Each of the two side-looking depth cameras in a serving robot's head needs a bracket, 6,000 a year in all. Taking as datum the midpoint between two tapped M4 holes, 45 mm apart, in the top face of a cast frame, the frame's edge lies 6 mm ahead and the middle of the camera's back must lie 12 mm ahead and 14 mm down, looking 4 degrees below level. The camera is 90 × 25 × 25 mm, weighs 72 g and has two M3 threads in its back, also 45 mm apart; the robot shakes it when crossing 10 mm sills, and its aim must hold.

The camera hangs past an edge, so a foot on top of the frame and a leg down in front of it are enough: an L with a single bend. The bend is 4 degrees off square and sets the downward look, so nothing needs adjusting.

I use 1.5 mm S235, 61 mm wide. The camera weighs only 0.7 N and hangs 14 mm down, so stiffness comes easily from the width. The leg passes about 5 mm ahead of the frame's edge and ends 8 mm below the camera's screws.

The foot has two 4.5 mm holes and the leg two 3.4 mm holes, both pairs 45 mm apart. At 6,000 a year a progressive die pays; the foot stays in the strip while the leg is bent. Tumbling removes the burrs, then the bracket is zinc-plated.

CAD program (CadQuery, mm):

```python
"""Camera bracket."""

import math
import cadquery as cq

EYE_Z = 752
MIDDLE_Z = 766
CAMERA_HOLES = 45
CAMERA_R = 170
CAMERA_TILT = 4
CAMERA_SHEET, CAMERA_FOOT_R = 1.5, 158
CLEAR = {3: 3.4, 3.5: 3.9, 4: 4.5, 5: 5.5}  # clearance holes; a hole of 3, 4, 5 or 6 is a thread


def slope(degrees):
    return math.tan(math.radians(degrees))


def camera_seat():
    """The middle of the camera's back, tilted down; the camera looks along the normal, and z counts from the floor here."""
    tilt = math.radians(CAMERA_TILT)
    return cq.Plane(origin=(0, CAMERA_R, EYE_Z), xDir=(1, 0, 0), normal=(0, math.cos(tilt), -math.sin(tilt)))


def make_camera_bracket():
    """It lies on the cast frame and hangs a camera over its edge; z = 0 is the frame's top, and the midpoint between the frame's two holes lies at y = 158."""
    t, drop = CAMERA_SHEET, EYE_Z - MIDDLE_Z
    tilt = math.radians(CAMERA_TILT)

    def leg(back, z):
        return CAMERA_R - back / math.cos(tilt) + (z - drop) * slope(CAMERA_TILT), z

    tip = leg(0, drop - 8)
    under = (tip[0] - t * math.cos(tilt), tip[1] + t * math.sin(tilt))
    outline = [(CAMERA_FOOT_R - 6, 0), (CAMERA_FOOT_R - 6, t), leg(0, t), tip, under, leg(t, 0)]
    bracket = (
        cq.Workplane("YZ")
        .polyline(outline)
        .close()
        .extrude(CAMERA_HOLES / 2 + 8, both=True)
        .edges(cq.selectors.NearestToPointSelector((0, *leg(0, t))))
        .fillet(2 * t)
        .edges(cq.selectors.NearestToPointSelector((0, *leg(t, 0))))
        .fillet(t)
    )

    holes = [(-CAMERA_HOLES / 2, 0), (CAMERA_HOLES / 2, 0)]
    foot_holes = (
        cq.Workplane("XY", origin=(0, CAMERA_FOOT_R, 0))
        .pushPoints(holes)
        .circle(CLEAR[4] / 2)
        .extrude(t)
    )
    camera_holes = (
        cq.Workplane(camera_seat())
        .pushPoints(holes)
        .circle(CLEAR[3] / 2)
        .extrude(t + 1, both=True)
        .translate((0, 0, -MIDDLE_Z))
    )
    return bracket.cut(foot_holes).cut(camera_holes)


result = make_camera_bracket()
```
